One of two crossed leaves that form the frictionless pivot of a balance beam. Positions are from the pivot line, x along the beam, heights from its middle.

- Fixed side: a clamp from x = −9.9 to −4.5, its flange 20.6 mm high and its plate 18.6 mm, with two M2 screws at x = −7.2, 5 above and below.
- Moving side: a yoke 10 mm high, welded on from x = 3.6 to 6.4, where it bends away from the leaf.
- The other leaf, 8 mm high and 0.3 mm thick, crosses at x = 0 at right angles.
- The beam turns 0.0003 rad in use and 1° to its stop.
- A spring pulls the moving side away from the clamp with up to 7 N.
- The signal's torque over full scale is 190 N mm; the pivot should take well under 1 % of it.
- Our thinnest sheet is 0.3 mm.

Low stiffness calls for thin metal, so I take the thinnest sheet in the shop, 0.3 mm, in hard spring stainless, and laser-cut it flat.

The other leaf has to pass through the middle. A window 11 mm high gives it 1.5 mm above and below, and leaves two bands, each 4.8 mm high and 7.8 mm long. Together they resist with at most 190,000 × 0.0216 / 7.8 = 526 N mm per radian. In use that is under 0.2 N mm, about 0.1 % of the signal's torque.

At the 1° stop the bands bend to about 65 MPa. The 7 N pull stretches them, so they can't buckle, and adds 2.4 MPa. The window's corners have 0.8 mm radii to ease the bands' roots. The clamp's end has two 2.4 mm holes for the screws.

CAD program (CadQuery, mm):

```python
"""Cross flexure. Leaf along the beam, drawn flat: y is the height, z = 0 is one face, and the pivot line runs along y at x = 0, halfway through the thickness."""

import cadquery as cq

CLEAR = {2: 2.4, 2.5: 2.9, 3: 3.4, 4: 4.5}
LEAF = 0.3  # the thinnest sheet here
FLEX_AT = (62.2, 128)
FLEX_X, FLEX_H, FLEX_WINDOW_X, FLEX_WINDOW_H = (52.3, 71), 20.6, (58, 65.8), 11
CLAMP_X = 55
CLAMP_PITCH = 10


def oblong(x0, x1, height, radius):
    return (
        cq.Workplane("XY")
        .center((x0 + x1) / 2 - FLEX_AT[0], 0)
        .rect(x1 - x0, height)
        .extrude(LEAF)
        .edges("|Z")
        .fillet(radius)
    )


leaf = (
    oblong(*FLEX_X, FLEX_H, 0.4)
    .cut(oblong(*FLEX_WINDOW_X, FLEX_WINDOW_H, 0.8))
    .faces(">Z")
    .workplane(origin=(CLAMP_X - FLEX_AT[0], 0, LEAF))
    .rarray(1, CLAMP_PITCH, 1, 2)
    .hole(CLEAR[2])
)

result = leaf
```
